Loose shelves in a vacuum drying oven slide on supports along the chamber's side walls. This part is one such support. Heights are from the chamber's axis, depths from its front lip.

- The walls stand 225 mm either side of the axis. They are flat down to 193 mm below it, then curve inward at 32 mm radius.
- Shelf undersides lie at 194 and 88 mm below, and 18 and 124 mm above.
- A shelf is 444 mm wide and 435 mm deep, with 14 mm rims and 2.4 mm radii along its bottom edges. It lies from 12 to 447 mm, against the rear wall. Under its middle a rib 20 mm wide and 4 mm deep runs front to back, ending 3 mm short of each edge.
- A shelf put in crosswise must not drop, even when pushed to one side.
- Each shelf carries 150 N, shared by two supports. Drawing it out gathers the load at their front ends.
- Up to 200 °C; solvent vapour; 70% ethanol wipes.
- Eight per oven, 2,400 a year.

The crosswise shelf sets the width. Pushed against one support's upright, 223.5 mm from the axis, its far edge is only 435 - 223.5 = 211.5 mm out. A 20 mm ledge reaches in to 205 mm and still laps it by 6.5 mm. A 15 mm ledge would lap it by 1.5 mm, less than the shelf's edge radius, and the shelf could slip off. Crosswise, the shelf stands on the ends of its rib. The far end laps the 20 mm ledge by 6.5 - 3 = 3.5 mm, so the shelf can rock by about 1° but does not drop.

The part is an angle in 1.5 mm 304, laser cut and folded once, 15 mm high. Its upright leg points upward: downward, the lowest one would meet the curved corner. Upward, it also guides the shelf's rim, with 1.5 mm play a side.

If 75 N gathers on the first 50 mm at the ledge's inner edge, 17 mm from the bend, the stress is 6 x 75 x 17 / (50 x 1.5²) = 68 MPa, which 304 bears.

At 415 mm long it ends 10 mm short of the rear wall, leaving that seam open to a cloth. The same piece, turned end for end, serves both walls. It is passivated after welding.

The part in FreeCAD (millimetres):

```python
"""Rail, as it stands on the right-hand wall.

x is from the chamber's axis, y runs rearward from the rail's mid-length,
229.5 mm behind the front lip, and z is up from the shelf's underside.
"""

import math

import FreeCAD as App
import Part
from FreeCAD import Vector

T = 1.5
BORE = 450
RAIL_L = 415
RAIL_W = 20
RAIL_H = 15

x0, x1 = BORE / 2 - RAIL_W, BORE / 2
z0, z1 = -T, RAIL_H - T
y0 = -RAIL_L / 2


def bend(r, angle):
    """Point on the bend at radius r, with the angle in degrees from +x towards +z."""
    a = math.radians(angle)
    return Vector(x1 - 2 * T + r * math.cos(a), y0, z0 + 2 * T + r * math.sin(a))


# L section, web below and flange on +x; the inside radius is T
web_bottom = Vector(x0, y0, z0)
web_top = Vector(x0, y0, z0 + T)
flange_outer = Vector(x1, y0, z1)
flange_inner = Vector(x1 - T, y0, z1)

section = Part.Wire([
    Part.LineSegment(web_bottom, bend(2 * T, -90)).toShape(),
    Part.Arc(bend(2 * T, -90), bend(2 * T, -45), bend(2 * T, 0)).toShape(),
    Part.LineSegment(bend(2 * T, 0), flange_outer).toShape(),
    Part.LineSegment(flange_outer, flange_inner).toShape(),
    Part.LineSegment(flange_inner, bend(T, 0)).toShape(),
    Part.Arc(bend(T, 0), bend(T, -45), bend(T, -90)).toShape(),
    Part.LineSegment(bend(T, -90), web_top).toShape(),
    Part.LineSegment(web_top, web_bottom).toShape(),
])

result = Part.Face(section).extrude(Vector(0, RAIL_L, 0))
Part.show(result)
```
